- One of two side plates that join the tail of a scorpion robot to the rear of its body.
- Datum: the front body screw at (0, 0); x backward, y up.
- Body: a metal flank with M3 threads at (0, 0) and (20, 0).
- A rail on the same flank, in the plate's own plane, ends at x = -5 in a half-round about (-10, 0).
- The tail's next plate lies flat against the inner face and is bolted through M3 holes at (37.6, 26.2) and (41.7, 35.4).
- Somebody may lift the robot by the tail's tip, which hangs forward over the back: 17 N, 120 mm ahead of the rear body screw. The two plates share it.
- The floor is 22 mm below the datum.
- Exposed to visitors' hands.
- Make 400 a year.

Both neighbours lie in parallel planes, so the plate stays flat, and I only have to lead it round the corner from the level body to the rising tail. It is laser-cut from 2 mm 5052 aluminium.

A lift by the tip gives 17 N x 120 mm = 2.0 N m at the rear body screw, or 1.0 N m for each plate. There the strip is 13 mm wide. With its 3.2 mm hole it has 55 mm³ in this direction, so the stress is 18 MPa against a yield of 193. The same width continues round the bend to the first tail screw, where the lever has grown to 138 mm and the stress peaks at 21 MPa. Both ends taper, to 9 mm at the front screw and 10 at the upper one. The front end thus stays 0.5 mm clear of the rail.

Two screws at each end fix the angle without relying on friction at a single pivot. There are further 3.2 mm holes between the body screws and at the corner. Full-round ends and tumbled edges suit visitors' hands.

The part in CadQuery (millimetres):

```python
"""Tail root."""

import math
import cadquery as cq

T = 2
HOLE = 3.2  # clearance for M3
GRID = 10
EDGE = 5  # hole centre to plate edge
REAR_X = 69
CRADLE_Z = 32  # top face of the body's rear end, above the floor
CRADLE_HOLES = [-22 + GRID * k for k in range(7)]  # along the body's flank, from REAR_X
CRADLE_ROWS = (10, 18)  # under the top face
RAIL_Z = CRADLE_Z - CRADLE_ROWS[0]
TAIL_CENTRE, TAIL_R = cq.Vector(61, 82), 72
TAIL_W = 13
TAIL_STEP = 8
TAIL_START = -28
TAIL_KNEE = cq.Vector(118, 36)


def disc(place, radius):
    return cq.Workplane("XY").center(place.x, place.y).circle(radius).extrude(T / 2, both=True)


def bar(*ends):
    """A strip round a chain of (place, radius), with straight flanks."""
    strip = disc(*ends[0])
    for (a, ra), (b, rb) in zip(ends, ends[1:]):
        run = b - a
        heading = math.degrees(math.atan2(run.y, run.x))
        lean = math.degrees(math.acos((ra - rb) / run.Length))
        left, right = (polar(1, heading + turn) for turn in (lean, -lean))
        link = (
            cq.Workplane("XY")
            .polyline([a + right * ra, b + right * rb, b + left * rb, a + left * ra])
            .close()
            .extrude(T / 2, both=True)
        )
        strip = strip.union(link).union(disc(b, rb))
    return strip


def polar(radius, angle):
    return cq.Vector(radius * math.cos(math.radians(angle)), radius * math.sin(math.radians(angle)))


def tail_hole(angle):
    return TAIL_CENTRE + polar(TAIL_R, angle)


TAIL_FOOT = [cq.Vector(REAR_X + x, RAIL_Z) for x in CRADLE_HOLES[4:]]
ROOT_JOINT = [tail_hole(TAIL_START + TAIL_STEP * k) for k in (0, 1)]

origin = TAIL_FOOT[0]
heel, knee, low, high = (p - origin for p in (TAIL_FOOT[-1], TAIL_KNEE, *ROOT_JOINT))
holes = (
    cq.Workplane("XY")
    .pushPoints([p - origin for p in TAIL_FOOT] + [knee, low, high])
    .circle(HOLE / 2)
    .extrude(T, both=True)
)
root = bar(
    (cq.Vector(0, 0), EDGE - 0.5),
    (heel, TAIL_W / 2),
    (knee, TAIL_W / 2),
    (low, TAIL_W / 2),
    (high, EDGE),
).cut(holes)

result = root
```
